The plastic cover on a robot's nose needs a fixing point for one M5 screw in each side wall, 400 points a year. The steel nose plate behind it ends 18 mm short of the wall's inner face at screw height. The screw's centre lies 8 mm ahead of the plate. The wall is 3.6 mm thick; it leans 5 degrees from upright, top outward, and, because of its draft, opens 4 degrees toward the rear. The screw is 12 mm long under its head and enters square to the wall. A round boss of 16 mm diameter inside the cover rests on the plate, 32 mm inboard of the screw point and 19 mm above it. The load is a hand tugging at the cover, about 100 N, outdoors.

A thread has to reach from the steel plate out to a plastic wall, so I use a short solid bar. It is 15.875 mm square mild steel, which puts its centre 8 mm off the plate when one side lies flat against it. At 30 mm long it spans the 18 mm gap and leaves about 12 mm on the plate to weld, while its inner end still clears the boss, by 1 mm. That is no room for a weld bead, so the bar is welded along its underside and, from behind, to the plate's edge, but not on its inner end or its top.

Setting the bar 5 degrees off level at welding, outer end down, takes care of the wall's lean. The draft needs a cut: the outer end is sawn at 4 degrees, so the wall rests on a full face and is not bent by the screw. The M5 thread is tapped square to that face, 10 mm deep. The screw passes 3.6 mm of wall and engages 8.4 mm, ample for 100 N. The lug is coated with the frame, its thread plugged.

The part in CadQuery (millimetres):

```python
"""Box lug. The origin is the screw point on the wall's inner face; z runs outward along the bar, x toward the plate, on which the bar's longer side lies."""

from math import radians, tan
import cadquery as cq

TUBE_POST = 15.875
PITCH = {3: 0.5, 4: 0.7, 5: 0.8, 6: 1, 8: 1.25, 10: 1.5, 12: 1.75}
BOX_DRAFT = 4
BOX_LUG_L = 30


def tapped(size, depth):
    """Blind thread under the XY plane, with the tap drill's run-out and point."""
    pitch = PITCH[size]
    core, end = round(size - pitch + 0.01, 1) / 2, depth + 3 * pitch
    return (
        cq.Workplane("XZ")
        .polyline([(0, 0), (size / 2, 0), (size / 2, -depth), (core, -depth), (core, -end), (0, -end - 0.6 * core)])
        .close()
        .revolve(360, (0, 0, 0), (0, 1, 0))
    )


half = TUBE_POST / 2
rise = half * tan(radians(BOX_DRAFT))

lug = (
    cq.Workplane("XZ")
    .polyline([(-half, -BOX_LUG_L), (half, -BOX_LUG_L), (half, rise), (-half, -rise)])
    .close()
    .extrude(half, both=True)
    .cut(tapped(5, 10).rotate((0, 0, 0), (0, 1, 0), -BOX_DRAFT))
)

result = lug
```
